A short post on the base of a paper stack unloader catches the lift at the bottom of its travel. This part stiffens the post.

- The post is an L-shaped bracket, 60 mm wide and 8 mm thick, with a 10 mm inside bend radius. Measure from its outer corner: the upright is 108 mm high and the foot 85 mm long.
- A 12 mm cap lies on the upright and reaches 36 mm along the foot's direction. It needs support there.
- A 40 mm buffer stands on the cap, centred 7 mm from the datum. It passes down up to 12 kN.
- Heads of the foot's two screws begin 59 mm from the datum; a key must reach them from above.
- Indoor use. 100 a year.

The buffer reaches 27 mm from the datum, but the upright ends at 8 mm. Much of the cap would hang free, so the rib fills the space beneath it.

It is a 28 × 100 mm rectangle of 12 mm S235, laser-cut, tumbled and welded in. It runs from the upright's inner face to the cap's 36 mm edge, and from the foot to the cap's underside. The screw heads stay 23 mm clear.

The inner corner is cut back by 11 mm. With a 10 mm bend radius, a square corner would sit on the bend and hold the rib off both faces.

The smallest section is at the foot, where 17 × 12 mm remains. Together with the 60 × 8 mm upright that is 684 mm², so 12 kN gives about 18 MPa in plain compression. The section's centre lies 11 mm from the datum and the buffer's 7 mm, so the load also bends it: 12 kN × 4 mm adds 6 MPa at the upright's outer face. That makes 24 MPa, against a yield point of 235 MPa. Flat plate is enough, and no machining is needed.

The part in CadQuery (millimetres):

```python
"""Stop post rib, lying flat: from the post's outer corner, x runs along the foot and y up the upright."""

import cadquery as cq

POST_T = 8
POST_H = 108
POST_CAP_L = 36
POST_RIB_T = 12

rib = (
    cq.Workplane("XY", origin=(POST_T, POST_T, 0))
    .box(POST_CAP_L - POST_T, POST_H - POST_T, POST_RIB_T, centered=False)
    .edges("|Z and <X and <Y")
    .chamfer(11)  # clears the bend
)

result = rib
```
